- Carries a servo motor on its machine and holds the shaft's front bearing. Datum: flange face z = 0, z toward the motor, y up.
- Machine: 100 mm square flange, 95 h7 pilot 3 mm high, four M8 on a 115 mm circle at 45°; 13 mm screw heads behind.
- Motor frame: face at z = 10, bore 89, 2 mm cord O-ring. M4 threads at (-27, 44.5), (-44.5, -27), (27, -44.5), (44.5, 27); 3 mm dowel at (27, 44.5), 3 mm proud. Low screw heads 7 x 3.1.
- Bearing 52 x 15 from z = 8, in a pressed steel sleeve of 58 outside, 14.7 long. A ring plate at z = 23 clamps it by three M3 on a 66 mm circle.
- Shaft 24 mm; optional seal 40 x 7 in front.
- Bearing load 747 N radial, 286 N forward, 106 N rearward.
- Windings begin at z = 26.5.
- Hosed down; IP67 but for the shaft's passage; 20,000 a year.

At 20,000 a year a die pays, so this is an A380 casting with 0.6 mm of stock where it is turned. Pilot, seal seat and sleeve must share one axis, but they open to opposite sides. Pilot and seal seat are turned first. The bracket is then held by its pilot to turn the sleeve's seat, and again to bore the sleeve to size, because pressing closes it to a cone.

The sleeve's seat is 58 mm and ends at z = 22.85. The bearing therefore stands 0.15 mm proud, and the ring plate clamps the bearing, not the casting. In front a lip stops it, relieved by 0.5 mm inside 46 mm so that it bears on the outer ring alone. Ahead of the lip, a 40 mm seat 7.9 mm deep waits for the seal. Without the seal, water can reach the bearing along the shaft.

The spigot is 88.93 mm and 7 mm long. Its groove leaves 1.6 mm to the frame's bore, which squeezes the 2 mm cord by a fifth. Six 3 mm ribs tie the hub to the spigot across a 3 mm web. Pockets in pad and hub keep the cast walls even. Screw heads sink 3.5 mm into the flange, clear of the machine.

The model, in build123d:

```python
"""Front bracket."""

from math import cos, radians, sin, tan
from build123d import *

STOCK = 0.6  # on cast faces that are machined
DRAFT = 2
CORE_DRAFT = 3
LEAD_IN = 0.5
SPIGOT_PLAY = 0.07  # on the diameter, H7/f7
SPIGOT_L = 7
GROOVE_W = 2.6
GROOVE_DEPTH = 1.6
GROOVE_LAND = 2.3
M4_CLEAR = 4.5
FLANGE, FLANGE_T, FLANGE_CORNER_D, FLANGE_CORNER_R = 100, 8, 130, 3
PILOT_D, PILOT_H = 95, 3
MOUNT_D, MOUNT_CIRCLE, MOUNT_CHAMFER = 9, 115, 0.7
RECESS_D, NOSE_D, NOSE_H = 85.5, 47, 2.4
RIBS, FACE_RIB_W, FACE_RIB_H, FACE_RIB_R = 6, 9.5, 1.2, 0.8
SEAL_SEAT_D, SEAL_SEAT_END, LIP_D = 40, 5.5, 35.5  # seat of the optional oil seal, DIN 3760 24 x 40 x 7
WEB_T, RIB_W, FRONT_RIB_TOP = 3, 3, 13
FRONT_HUB_D, FRONT_RIM_BORE, PAD_RELIEF_R = 65, 83, 5
PAD_POCKET_R, PAD_POCKET_W, PAD_POCKET_FLOOR, PAD_POCKET_FROM, PAD_POCKET_SWEEP = 47, 2.4, 5, 9, 25
HUB_POCKET_R, HUB_POCKET_D, LAND_POCKET_D, POCKET_DEPTH = 24.5, 4.5, 2.9, 4
LIP_RELIEF_D, LIP_RELIEF = 46, 0.5  # the shoulder bears on the outer ring alone
FRONT_W = 15
FRONT_BEARING_AT = 8
FRONT_LINER_D = 58
RETAINER_AT, RING_PROUD = FRONT_BEARING_AT + FRONT_W, 0.15  # the outer ring stands proud of the hub, so the retainer clamps it
FRONT_HUB_END = RETAINER_AT - RING_PROUD
RETAINER_OD = 75
RETAINER_CIRCLE = 66
RETAINER_BOSS_D = 7
RETAINER_ANGLES = (0, 120, 240)
M3_THREAD, M3_DRILL = 7.5, 9  # blind holes for the retainer's screws
FRAME_AT = 10
LAND_W = 63
LAND_R = 4
RELIEF_R = 9
FRAME_FRONT_BORE = 89
TIE_X = 27
TIE_Y = 44.5
TIE_HEAD_D = 7.5
TIE_HEAD_DEPTH = 3.5
DOWEL_HOLE_D = 3.1
DOWEL_HOLE_DEPTH = 4
DOWEL_AT = (TIE_X, TIE_Y)


def polar(radius, angle):
    return radius * cos(radians(angle)), radius * sin(radians(angle))


def turned(x, y, angle):
    """The point (x, y), turned about the origin."""
    c, s = polar(1, angle)
    return x * c - y * s, x * s + y * c


def lean(depth, angle=DRAFT):
    return depth * tan(radians(angle))


def outline(corners, plane=Plane.XY):
    """A face through corners (u, v), or (u, v, radius) where they are rounded."""
    with BuildSketch(plane) as face:
        Polygon(*[corner[:2] for corner in corners], align=None)
        for radius in sorted({corner[2] for corner in corners if len(corner) > 2}):
            fillet([face.vertices().sort_by_distance((*c[:2], 0))[0] for c in corners if c[2:] == (radius,)], radius)
    return face.sketch


def section(*corners):
    """A half section (r, z), to be revolved about Z."""
    return outline(corners, Plane.XZ)


def relieved_square(width, land, land_r, relief_r=RELIEF_R):
    """Corners of the frame's outline, relieved for the mounting bolts."""
    quarter = [(width / 2, land / 2, land_r), (land / 2, land / 2, relief_r), (land / 2, width / 2, land_r)]
    return [(*turned(x, y, 90 * k), r) for k in range(4) for x, y, r in quarter]


def spigot(bore, face, way):
    """Outline (r, z) of a spigot for that bore, from its root on `face` to its tip, with the O-ring's groove."""
    r, floor = (bore - SPIGOT_PLAY) / 2, bore / 2 - GROOVE_DEPTH
    steps = [(r, 0), (r, GROOVE_LAND), (floor, GROOVE_LAND), (floor, GROOVE_LAND + GROOVE_W), (r, GROOVE_LAND + GROOVE_W),
             (r, SPIGOT_L - LEAD_IN), (r - LEAD_IN, SPIGOT_L)]
    return [(radius, face + way * z) for radius, z in steps]


def blind_hole(d, thread, drilled, tap_drill):
    """Half section of a tapped hole that runs down from z = 0 and ends in the point of a 140 degree drill."""
    return section((0, 0), (d / 2, 0), (d / 2, -thread), (tap_drill / 2, -thread), (tap_drill / 2, -drilled), (0, -drilled - lean(tap_drill / 2, 20)))


def tapped(d, thread, drilled):
    with BuildPart() as hole:
        revolve(blind_hole(d, thread, drilled, {2.5: 2.05, 3: 2.5, 4: 3.3, 5: 4.2}[d]), Axis.Z)
    return hole.part


ON_FACE = (Align.CENTER, Align.CENTER, Align.MIN)
UNDER_FACE = (Align.CENTER, Align.CENTER, Align.MAX)
FLIP = Rotation(180, 0, 0)
TIE_POINTS = [turned(-TIE_X, TIE_Y, 90 * k) for k in range(4)]
MOUNT_POINTS = [polar(MOUNT_CIRCLE / 2, 45 + 90 * k) for k in range(4)]
RETAINER_POINTS = [polar(RETAINER_CIRCLE / 2, angle) for angle in RETAINER_ANGLES]


def face_rib(length):
    """A low rib along +X, with rounded edges, blended into the floor at z = 0."""
    foot = FACE_RIB_W / 2
    flank = [(foot + 1, 1), (foot + 1, 0), (foot, 0, FACE_RIB_R), (foot - lean(FACE_RIB_H, 20), -FACE_RIB_H, FACE_RIB_R)]
    with BuildPart() as rib:
        extrude(outline(flank + [(-y, *rest) for y, *rest in flank[::-1]], Plane.YZ), length, dir=(1, 0, 0))
    return rib.part


def front_casting():
    """The front bracket as it leaves the die, which parts on the flange face."""
    front, pad, rim, hub = -PILOT_H - STOCK, FRAME_AT + STOCK, FRAME_AT + SPIGOT_L + STOCK, FRONT_HUB_END + STOCK
    pilot, collar, seat, seal = PILOT_D / 2 + STOCK, FRAME_FRONT_BORE / 2 + STOCK, FRONT_LINER_D / 2 - STOCK, SEAL_SEAT_D / 2 - STOCK
    lip, floor = LIP_D / 2 - STOCK, FRONT_BEARING_AT + STOCK
    with BuildPart() as casting:
        with BuildSketch(Plane.XY.offset(-STOCK)) as flange:
            Rectangle(FLANGE, FLANGE)
            Circle(FLANGE_CORNER_D / 2, mode=Mode.INTERSECT)
            fillet(flange.vertices(), FLANGE_CORNER_R)
        extrude(amount=FLANGE_T + STOCK, taper=DRAFT)
        # Pad with the frame's outline
        extrude(outline(relieved_square(FLANGE - 2 * lean(FLANGE_T + STOCK), LAND_W + 0.5, LAND_R, PAD_RELIEF_R), Plane.XY.offset(FLANGE_T)),
                pad - FLANGE_T, dir=(0, 0, 1), taper=2 * DRAFT)
        with Locations((0, 0, -PILOT_H)):
            Cylinder(FRAME_FRONT_BORE / 2 - 1, 2 * FRAME_AT, align=ON_FACE, mode=Mode.SUBTRACT)
        # Pilot ring, recessed web, nose, bearing hub and spigot
        revolve(section(
            (pilot + lean(PILOT_H), -STOCK), (pilot, front), (RECESS_D / 2, front), (RECESS_D / 2 - lean(PILOT_H, 8), 0, 0.8),
            (NOSE_D / 2 + lean(NOSE_H, 10), 0, 0.8), (NOSE_D / 2, -NOSE_H, 0.8), (seal, -NOSE_H),
            (seal - lean(NOSE_H + SEAL_SEAT_END, CORE_DRAFT), SEAL_SEAT_END - STOCK, 0.8), (lip, SEAL_SEAT_END - STOCK),
            (lip - lean(floor - SEAL_SEAT_END, 2 * CORE_DRAFT), floor), (seat - lean(FRONT_W, CORE_DRAFT), floor, 0.8), (seat, hub),
            (FRONT_HUB_D / 2, hub), (FRONT_HUB_D / 2 + lean(hub - WEB_T), WEB_T, 1),
            (FRONT_RIM_BORE / 2 - lean(rim - WEB_T, CORE_DRAFT), WEB_T, 1), (FRONT_RIM_BORE / 2, rim),
            (collar, rim), (collar + lean(SPIGOT_L), pad), (collar + lean(SPIGOT_L), -STOCK)), Axis.Z)
        # Pockets that keep the walls of pad and hub even
        with BuildSketch(Plane.XY.offset(pad)):
            for start in [90 * k + angle for k in range(4) for angle in (PAD_POCKET_FROM, 90 - PAD_POCKET_FROM - PAD_POCKET_SWEEP)]:
                SlotArc(Edge.make_circle(PAD_POCKET_R, start_angle=start, end_angle=start + PAD_POCKET_SWEEP), PAD_POCKET_W)
        extrude(amount=pad - PAD_POCKET_FLOOR, dir=(0, 0, -1), taper=CORE_DRAFT, mode=Mode.SUBTRACT)
        with BuildSketch(Plane.XY.offset(pad)):
            with Locations(TIE_POINTS + [(-x, y) for x, y in TIE_POINTS]):
                Circle(LAND_POCKET_D / 2)
        with BuildSketch(Plane.XY.offset(floor)):
            with PolarLocations(HUB_POCKET_R, 2 * RIBS):
                Circle(HUB_POCKET_D / 2)
        extrude(amount=-POCKET_DEPTH, taper=CORE_DRAFT, mode=Mode.SUBTRACT)
        # Low ribs across the recess
        with PolarLocations(NOSE_D / 2 - 2, RIBS, start_angle=90):
            add(face_rib((RECESS_D - NOSE_D) / 2 + 4))
        # Ribs from hub to spigot, and bosses for the retainer
        with BuildSketch(Plane.XY.offset(WEB_T)):
            with PolarLocations((FRONT_HUB_D + FRONT_RIM_BORE) / 4, RIBS):
                Rectangle((FRONT_RIM_BORE - FRONT_HUB_D) / 2 + 2, RIB_W)
        extrude(amount=FRONT_RIB_TOP - WEB_T, taper=CORE_DRAFT)
        with Locations([(x, y, WEB_T) for x, y in RETAINER_POINTS]):
            Cone(RETAINER_BOSS_D / 2 + lean(hub - WEB_T), RETAINER_BOSS_D / 2, hub - WEB_T, align=ON_FACE)
    return casting.part


far, seat, rim, between = FLANGE_CORNER_D, FRONT_LINER_D / 2, FRAME_AT + SPIGOT_L, RETAINER_OD / 2 + 1
with BuildPart() as bracket:
    add(front_casting())
    # Flange face and pilot
    revolve(section((far, 0), (PILOT_D / 2, 0), (PILOT_D / 2, -PILOT_H + LEAD_IN), (PILOT_D / 2 - LEAD_IN, -PILOT_H), (0, -PILOT_H),
                    (0, -2 * PILOT_H), (far, -2 * PILOT_H)), Axis.Z, mode=Mode.SUBTRACT)
    # Joint face and spigot
    revolve(section((far, FRAME_AT), *spigot(FRAME_FRONT_BORE, FRAME_AT, 1), (between, rim), (between, FRONT_HUB_END),
                    (0, FRONT_HUB_END), (0, far), (far, far)), Axis.Z, mode=Mode.SUBTRACT)
    # Seal seat, lip and the seat of the liner
    revolve(section((0, -NOSE_H), (SEAL_SEAT_D / 2 + LEAD_IN, -NOSE_H), (SEAL_SEAT_D / 2, -NOSE_H + LEAD_IN), (SEAL_SEAT_D / 2, SEAL_SEAT_END),
                    (LIP_D / 2, SEAL_SEAT_END), (LIP_D / 2, FRONT_BEARING_AT - LIP_RELIEF),
                    (LIP_RELIEF_D / 2 - LIP_RELIEF, FRONT_BEARING_AT - LIP_RELIEF),
                    (LIP_RELIEF_D / 2, FRONT_BEARING_AT), (seat, FRONT_BEARING_AT), (seat, FRONT_HUB_END - LEAD_IN),
                    (seat + LEAD_IN, FRONT_HUB_END), (0, FRONT_HUB_END)), Axis.Z, mode=Mode.SUBTRACT)
    with Locations([Pos(x, y) * FLIP for x, y in MOUNT_POINTS]):
        CounterSinkHole(MOUNT_D / 2, MOUNT_D / 2 + MOUNT_CHAMFER, FRAME_AT, 90)
    with Locations([Pos(x, y) * FLIP for x, y in TIE_POINTS]):
        CounterBoreHole(M4_CLEAR / 2, TIE_HEAD_D / 2, TIE_HEAD_DEPTH, FRAME_AT)
    with Locations([(x, y, FRONT_HUB_END) for x, y in RETAINER_POINTS]):
        add(tapped(3, M3_THREAD, M3_DRILL), mode=Mode.SUBTRACT)
    with Locations((*DOWEL_AT, FRAME_AT)):
        Cylinder(DOWEL_HOLE_D / 2, DOWEL_HOLE_DEPTH, align=UNDER_FACE, mode=Mode.SUBTRACT)

result = bracket.part
```
